A fan motor's leads come through its aluminium flange and must reach the top of a circuit board behind it. This part guides them past the board's sharp, live pins. Origin: the lead hole, on the flange's face; x towards the board's notch, z away from the flange.

- Leads: three of 1.8 mm and a twisted pair of 2.3 mm, bend radius 5.5 mm, entering through a 20 mm wide recess, 3.5 mm deep. A rubber grommet, 16 mm wide, fills the recess to 1.5 mm below the flange's face.
- Board: underside at z 11, 1.6 mm thick; notch 14 mm wide, with its round end centred at x 20.5.
- Fixing: one M3 thread at (5.2, −13.6).
- A 47 mm bearing must pass along an axis at (42.9, −20.3).
- Pulls on the leads must not reach the terminals.
- 85 °C, up to about 565 V between leads, flame-retardant.
- 3,000 per year.

Beside live leads at 85 °C the part has to insulate and not feed a flame, so it is moulded in PBT-GF30 V0 with 1.5 mm walls.

A tunnel, open towards the flange, has 7.6 × 7 mm of room, enough for the leads in two layers. Its roof is at 8.5 mm, 2.5 mm under the board. At x 20.5 it turns up into a riser that ends at 16 mm, above the board, so no lead touches the board's edge. The open underside lets the mould's core draw straight out.

A post on the riser has a neck 4 mm wide at 19 mm height. A cable tie there takes the pull. The neck is the only undercut and needs one slide.

A rim 1.2 mm deep centres the 2 mm foot in the recess, so one screw is enough. The foot is cut away on a 23.8 mm radius to let the bearing by.

The part in CadQuery (millimetres):

```python
"""Lead duct."""

from math import atan2, degrees, hypot, radians, tan

import cadquery as cq

BEARING_D = 47
SINK_R = 10
LEADS = (24, 41)
DUCT = cq.Location((*LEADS, 0), (0, 0, 1), -95)
DUCT_SCREW = (10, 37)
DUCT_L, DUCT_W, DUCT_H, DUCT_BEND, RISER_W, RISER_H = 20.5, 7.6, 7, 4, 5, 16  # the room inside
DUCT_WALL = 1.5
DUCT_FOOT = 2
TIE_H = 19
TIE_NECK = 4


def duct_shape(wall, top):
    """Tunnel and riser up to top, so far outside the room for the leads."""
    start, back, end, roof = -DUCT_W / 2 - wall, DUCT_L - RISER_W / 2 - wall, DUCT_L + RISER_W / 2 + wall, DUCT_H + wall
    side, lean = DUCT_W / 2 + wall, tan(radians(1))
    shape = (
        cq.Workplane("XZ", origin=(0, DUCT_W, 0))
        .polyline([(start, 0), (end, 0), (end - lean * top, top), (back + lean * (top - roof), top), (back, roof), (start + lean * roof, roof)])
        .close()
        .extrude(2 * DUCT_W)
    )
    for x, radius in ((start, DUCT_BEND + wall), (back, DUCT_BEND - wall)):
        shape = shape.edges(cq.selectors.NearestToPointSelector((x, 0, roof))).fillet(radius)
    sides = (
        cq.Workplane("YZ", origin=(-DUCT_L, 0, 0))
        .polyline([(-side, 0), (side, 0), (side - lean * top, top), (lean * top - side, top)])
        .close()
        .extrude(3 * DUCT_L)
    )
    return (
        shape.intersect(sides)
        .edges("not |Y")
        .filter(lambda e: 1 < e.Center().z < top - 1)
        .fillet(0.8 + wall)
    )


def tie_notches(reach):
    """Either side of the tie post's neck, from the post's front backward."""
    return (
        cq.Workplane("YZ", origin=(DUCT_L - RISER_W / 2 + 0.5 - reach, 0, 0))
        .pushPoints([(-TIE_NECK, TIE_H), (TIE_NECK, TIE_H)])
        .rect(TIE_NECK, 2 * (TIE_H - RISER_H))
        .extrude(reach)
        .edges("|X")
        .fillet(0.6)
    )


ear = (DUCT.inverse * cq.Location((*DUCT_SCREW, 0))).toTuple()[0]
bearing = DUCT.inverse.toTuple()[0]

# foot
foot_length = DUCT_L + RISER_W / 2 + 3
outline = (
    cq.Workplane("XY")
    .center(foot_length / 2, 0)
    .rect(foot_length, DUCT_W + 6)
    .extrude(-DUCT_FOOT)
    .edges("|Z")
    .fillet(3.8)
    .union(cq.Workplane("XY").circle(SINK_R + 1.5).extrude(-DUCT_FOOT))
    .union(
        cq.Workplane("XY")
        .center(ear[0] / 2, ear[1] / 2)
        .slot2D(hypot(ear[0], ear[1]) + 9, 9, degrees(atan2(ear[1], ear[0])))
        .extrude(-DUCT_FOOT)
    )
)
foot = cq.Workplane("XY").add(outline.faces(">Z").wires()).toPending().extrude(DUCT_FOOT, taper=2)

duct = (
    foot.union(duct_shape(DUCT_WALL, RISER_H))
    .edges(
        cq.selectors.BoxSelector(
            (-DUCT_W, -DUCT_W / 2 - 2, DUCT_FOOT - 0.1),
            (DUCT_L + RISER_W / 2 + 2, DUCT_W / 2 + 2, DUCT_FOOT + 0.1),
            boundingbox=True,
        )
    )
    .fillet(0.8)
)

# tie post
post = (
    cq.Workplane("XY", origin=(DUCT_L - (RISER_W + DUCT_WALL) / 2 + 0.15, 0, RISER_H))
    .rect(DUCT_WALL, DUCT_W)
    .extrude(2 * (TIE_H - RISER_H) + 2, taper=0.6)
)

# a rim, open under the tunnel, centres it in the grommet's recess
rim_r, rim_h = SINK_R - 0.3, 1.2
draft = rim_h * tan(radians(12))
gap = (DUCT_W + 1) / 2
rim = (
    cq.Workplane("XZ")
    .polyline([(rim_r - DUCT_WALL, 0), (rim_r, 0), (rim_r - draft, -rim_h), (rim_r - DUCT_WALL + draft, -rim_h)])
    .close()
    .revolve(360, (0, 0, 0), (0, 1, 0))
    .cut(
        cq.Workplane("YZ")
        .polyline([(-gap, 0), (gap, 0), (gap + draft, -rim_h), (-gap - draft, -rim_h)])
        .close()
        .extrude(SINK_R)
    )
)

duct = duct.union(post).union(rim).cut(duct_shape(0, RISER_H)).cut(tie_notches(3))

# the bearing passes the foot
duct = duct.cut(
    cq.Workplane(obj=cq.Solid.makeCone(BEARING_D / 2 + 0.3, BEARING_D / 2 + 0.5, DUCT_H, pnt=cq.Vector(*bearing)))
)
duct = duct.cut(cq.Workplane("XY", origin=ear).circle(3.4 / 2).extrude(DUCT_FOOT))

result = duct
```
